Please design the beam that joins a survey catamaran's two floats and carries its pod. We need 60 a year.

Measure from the beam's middle. Two pod saddles, 28 mm wide with 25.15 mm bores, sit at ±156 mm. In each, a spring ball of 1.5 mm radius on the aft side must find the beam's place and turn; its tip reaches to 11.7 mm from the axis. The floats slide on 25.3 mm sleeves between ±340 and ±415 mm. Each sleeve extends 23 mm outboard and 80 mm inboard of those points. A vertical M8 stud, 15.5 mm aft of the beam's axis, moves with each float and must stop it at both ends of that travel.

The worst load is 150 N upward at one float. The beam lives in salt water and is slid on often. Push-in plugs close its ends, and everything must pass a 900 mm door.

The saddles and sleeves call for a 25 mm round. I take stainless 316 tube with a 2 mm wall, sawn and polished: it stands salt and sliding without a coating that could wear off. From the saddle's edge to the float is 245 mm, so 150 N gives 37 N·m and 48 MPa, against about 200 MPa yield.

The length is 876 mm, which just fills the sleeves at the widest setting and leaves 12 mm a side at the door, before the plugs.

On the aft side, near the neutral axis for this load, a flat is milled at each end, 11.3 mm from the axis. The stud runs along it with 0.2 mm to spare, and its rounded ends are the stops. The flat leaves 0.8 mm of wall. Two dimples, 0.8 mm deep and of 2 mm radius, take the spring balls.

The model, in OpenSCAD:

```openscad
// Cross tube.

$fn = 96;

FLOAT_X = 415;
TUBE_D = 25;
TUBE_WALL = 2;
TUBE_LENGTH = 876;
WIDTH_TRAVEL = 75;  // each float slides inboard from the widest setting
TUBE_FLAT = 11.3;  // the knob's stud runs along this flat, whose ends stop the float
SADDLE_X = 156;
DIMPLE_R = 2;
DIMPLE_DEPTH = 0.8;
KNOB_STOPS = [FLOAT_X - WIDTH_TRAVEL + 0.15, FLOAT_X - 0.15];

module tube() {
    difference() {
        rotate([90, 0, 90])
            linear_extrude(TUBE_LENGTH, center = true)
                difference() {
                    circle(d = TUBE_D);
                    circle(d = TUBE_D - 2 * TUBE_WALL);
                }

        for (side = [-1, 1]) {
            linear_extrude(2 * TUBE_D, center = true)
                hull()
                    for (x = KNOB_STOPS)
                        translate([side * x, TUBE_FLAT + 4])
                            circle(d = 8);

            translate([side * SADDLE_X, TUBE_D / 2 - DIMPLE_DEPTH + DIMPLE_R, 0])
                sphere(DIMPLE_R);
        }
    }
}

tube();
```
